Once a 2.35 kg battery pack has been slid against its rear stop, a flat metal bar is screwed across its front, and this pad fills the gap so that the pack can't rattle. The bar's rear face stands 3.5 mm ahead of the pack. It is 14 mm high, with its middle 36 mm below the aircraft's chord plane, and spacers 7 mm across stand 46 mm to each side of the centreline. At the height of the bar's lower edge the pack's face is about 60.6 mm wide, and it widens upward. The pad stays on the bar when the pack is changed. Packs vary a little in length. Production is 300 a year.

The pad has to press on packs of slightly different length, so it must be soft and thicker than its gap. Foam 5 mm thick is squeezed to 3.5 mm, by 30%. A pack that is half a millimetre short still leaves it squeezed by 20%.

It is 56 mm long, which keeps it within the narrow lower part of the pack's face and well clear of the spacers. At 12 mm high it leaves 1 mm of the bar free above and below, so a pad glued on slightly askew doesn't hang over. Corners of 3 mm keep it from peeling.

The outline is flat, so a laser cuts it from sheet without a die.

The part in CadQuery (millimetres):

```python
"""Battery pad."""

import cadquery as cq

BAR_SCREW = (46, -36)
BAR_PAD = 5

result = (
    cq.Workplane("XY")
    .center(0, BAR_SCREW[1])
    .rect(56, 12)
    .extrude(BAR_PAD)
    .edges("|Z")
    .fillet(3)
)
```
